A coloured stripe is wanted on the right of a toy drone's black ABS top cover, as trim that can't be picked off by fingers. It lies in a recess 0.1 mm deep with corners at (-12.6, -61), (-15.2, -61), (-17.7, -15.6), (-12.3, -8.6), (-7.1, -25.9) and (-13.1, -35.9), with x to the left and y to the tail. The cover's top is highest at (0, -22) and curves down with a radius of 70 mm across and 315 mm along. Between about y = -61 and y = -49 the cover's steeper side cuts off the outer edge of the recess floor, which at y = -55 ends at about x = -14.4. Two 1.5 mm holes pass its roof, which is 1 mm thick in the recess, at (-13, -21) and (-14.3, -50). The stripe carries no load beyond handling. We need 200,000 a year.

Colour moulded right through can't wear off at the edges, so this is a separate ABS moulding in orange and not paint. ABS also cements well to a cover of the same plastic.

The outline is the recess less 0.1 mm all round. Both faces follow the cover's double curve, so the piece lies flat on the recess floor and keeps an even 0.95 mm thickness there; 0.85 mm of it stands proud as a raised stripe. Near the front the floor is too narrow for it: at y = -55 the outer 1 mm of the stripe lies over the cover's steeper side. An underside that only followed the double curve would leave a gap of up to about 0.2 mm there, where a fingernail could start. So the underside bends down to that side and rests on it, which makes the stripe's outer edge up to about 1.15 mm thick.

Two 1.2 mm pegs place it while the cement sets. They are 1.9 mm long and so reach 0.9 mm past the roof. Their 0.15 mm of play a side lets the edge of the recess, and not the pegs, decide how the stripe sits.

CAD program (CadQuery, mm):

```python
"""Right accent."""

import math
import cadquery as cq

PLAY = 0.1  # a side, between mouldings
CROWN_Y, CROWN_Z, CROWN_R_ALONG, CROWN_R_ACROSS = -22, 53.5, 315, 70
SKIRT_Z, HOOD_EDGE, HOOD_SHOULDER = 42.4, 46.3, 51.5  # the cover's steeper side lies between the last two
HOOD = [(0, -73.9, 80), (22.9, -71.7, 11), (25.6, -45, 300), (27.3, -21, 2), (0, 10)]  # half outlines: x, y, corner radius
HOOD_UPPER = [(0, -63.2, 30), (8, -62.5, 1.5), (15.4, -45, 60), (18.5, -13.2, 1.5), (0, 7.6)]
RECESS = 0.1
ACCENT = [(12.6, -61, 0.5), (15.2, -61, 0.5), (17.7, -15.6, 0.5), (12.3, -8.6, 0.5), (7.1, -25.9, 0.5), (13.1, -35.9)]
ACCENT_T, ACCENT_PEGS, ACCENT_PEG_D = 0.95, [(13, -21), (14.3, -50)], 1.2


def whole(half):
    """The outline that a half outline and its mirror image make."""
    return [*half, *((-p[0], *p[1:]) for p in reversed(half) if p[0])]


def outline(corners, z=0, inset=0):
    """A closed wire through corners (x, y, radius), set in by inset."""
    points = [cq.Vector(c[0], c[1], z) for c in corners]
    hand = math.copysign(1, sum(a.cross(b).z for a, b in zip(points, points[1:] + points[:1])))
    ends = []
    for k, p in enumerate(points):
        a, b = (p - points[k - 1]).normalized(), (points[(k + 1) % len(points)] - p).normalized()
        turn = math.atan2(a.cross(b).z, a.dot(b))
        left = cq.Vector(-a.y - b.y, a.x + b.x, 0).normalized()
        p = p + left * (hand * inset / math.cos(turn / 2))
        r = corners[k][2] if len(corners[k]) > 2 else 0
        r = r and max(r - inset * hand * math.copysign(1, turn), 0.2)
        reach = r * abs(math.tan(turn / 2))
        middle = p + left * math.copysign(r / math.cos(turn / 2) - r, turn) if r else None
        ends.append((p - a * reach, middle, p + b * reach))
    edges = []
    for (start, middle, end), following in zip(ends, ends[1:] + ends[:1]):
        if middle is not None:
            edges.append(cq.Edge.makeThreePointArc(start, middle, end))
        edges.append(cq.Edge.makeLine(end, following[0]))
    return cq.Wire.assembleEdges(edges)


def under_crown(drop=0.0):
    """All that lies under the cover's doubly curved top, lowered by drop."""
    half, reach, n = 34, 80, 8
    xs = [half * i / n for i in range(-n, n + 1)]
    ys = [CROWN_Y + reach * j / n for j in range(-n, n + 1)]
    points = [[cq.Vector(x, y, crown_z(x, y, drop)) for y in ys] for x in xs]
    top = cq.Face.makeSplineApprox(points, tol=1e-4, minDeg=3, maxDeg=8)
    return cq.Workplane(obj=cq.Solid.extrudeLinear(top, cq.Vector(0, 0, -60)))


def crown_z(x, y, drop=0.0):
    return CROWN_Z - drop - x**2 / (2 * CROWN_R_ACROSS) - (y - CROWN_Y) ** 2 / (2 * CROWN_R_ALONG)


def hood():
    """All that lies within the sides of the cover's front."""
    sections = [
        outline(whole(HOOD), SKIRT_Z),
        outline(whole(HOOD), HOOD_EDGE),
        outline(whole(HOOD_UPPER), HOOD_SHOULDER),
        outline(whole(HOOD_UPPER), CROWN_Z + 2, 1),
    ]
    return cq.Workplane(obj=cq.Solid.makeLoft(sections, True))


def make_left_accent():
    blank = cq.Solid.extrudeLinear(outline(ACCENT, 45, PLAY), [], cq.Vector(0, 0, 11))
    part = cq.Workplane(obj=blank).intersect(under_crown(RECESS - ACCENT_T))
    # The underside rests on the recess floor and, near the front, on the cover's steeper side
    part = part.cut(under_crown(RECESS).intersect(hood()))
    for x, y in ACCENT_PEGS:
        peg = cq.Workplane("XY", origin=(x, y, crown_z(x, y))).circle(ACCENT_PEG_D / 2).extrude(-2)
        part = part.union(peg)
    return part


result = make_left_accent().mirror("YZ")
```
